Small parts ride on a robot's deck in shallow holders. In the middle of each holder a part lies on a pan, and round parts mustn't roll about on it.

- The pan lies on the holder's flat floor, between side walls 63.2 mm apart. Soft fins leave 54 mm between them lengthwise.
- The side walls rise 5 mm above that floor; the pan should stay below their top.
- It bridges a seam in the floor and ties the two sides together.
- A rubber sheet, 1 mm thick, gets glued over its top, so the surface may curve in one direction only.
- Load: a part of 0.9 kg, set down by a gripper.
- Three a year; oily parts, indoors.

One smooth curve answers both the rolling and the rubber sheet. The top is a cylinder of 130 mm radius with its axis along the holder, so a round part settles on the centre line, and a flat sheet can follow it without creasing.

The pan is 52 x 62.6 mm, which leaves 1 mm to the fins at each end and 0.3 mm to each wall. It is 1 mm thick in the middle and rises to 4.8 mm at the two 52 mm edges beside the side walls, just under the walls' top. A thin middle is enough, because the whole underside rests on the holder's floor; that flat face also gives a large area for glue across the seam.

For three pieces, PETG printed from filament needs no tooling. It prints on its flat underside without supports.

The part in build123d (millimetres):

```python
"""Holder pan. Dished from rim to rim; the first fins close its ends."""

from build123d import *

PAN_L = 52
PAN_W = 62.6
PAN_T = 1
PAN_R = 130
UP = (Align.CENTER, Align.CENTER, Align.MIN)
CUT = Mode.SUBTRACT


def frame(origin, z, x=None):
    return Plane(origin=origin, x_dir=x, z_dir=z).location


PAN_AXIS = frame((0, 0, PAN_T + PAN_R), (1, 0, 0), (0, 0, -1))

with BuildPart() as pan:
    Box(PAN_L, PAN_W, 5, align=UP)
    with Locations(PAN_AXIS * Rot(0, 0, 180)):
        Cylinder(PAN_R, PAN_L, mode=CUT)

result = pan.part
```
